- Purpose: the bottom of a battery compartment on a wading carrier. Water may stand 32 mm below it, and none may come in.
- Datum: the back face of the compartment's front wall, on the centreline.
- The two side plates are 390 mm apart inside and run 353 mm back from the datum. A frame tube begins 362 mm back. In the gap before it, the removable back cover presses a foam seal against the rear edges of the floor and the side plates.
- A 24 kg battery pack rests on it on a tray 282 mm wide, from 4 to 271 mm back. Allow for 3 g knocks.
- Two M8 bolts, 253 mm back and 105 mm to each side, hold the pack down. They screw into closed bosses under the floor.
- 25 a year.

A 3 g knock makes the pack weigh 706 N. If the floor merely rested on the side plates, this would bend it with about 44 N m across the 267 mm that the tray covers. At 2.5 mm thick that is 158 MPa; at 2 mm it would be 247, above the yield of S235. The welded edges lower the real stress further.

So the floor is one flat plate, 353 x 390 x 2.5 mm, laser-cut. It fills the space between the sides and has no folds, so the seam along the walls is straight and easy to weld tight.

The only openings are two 9 mm clearance holes for the M8 bolts. Each is closed from below by its blind boss, welded all round, so the thread needs no sealing of its own.

CAD program (build123d, mm):

```python
"""Tower floor. x points forward, and the brief's datum is at x = 333; z = 0 is the underside."""

from build123d import *

RAIL = 40
RAIL_Y = 218
DECK_T = 2.5
TOWER_X = 336
TOWER_HALF = RAIL_Y - RAIL / 2
SIDE_T = 3
WALL_T = 3
TAIL_X = -20
TOWER_IN = TOWER_HALF - SIDE_T
WALL_X = TOWER_X - WALL_T
RETAINER_BOLT = (80, 105)
CLEAR = {3: 3.2, 4: 4.5, 6: 6.6, 8: 9, 10: 11, 20: 21}
SIDES = (-1, 1)

with BuildPart() as floor:
    with BuildSketch():
        with Locations((TAIL_X, 0)):
            Rectangle(WALL_X - TAIL_X, 2 * TOWER_IN, align=(Align.MIN, Align.CENTER))
        with Locations(*[(RETAINER_BOLT[0], s * RETAINER_BOLT[1]) for s in SIDES]):
            Circle(CLEAR[8] / 2, mode=Mode.SUBTRACT)
    extrude(amount=DECK_T)

result = floor.part
```
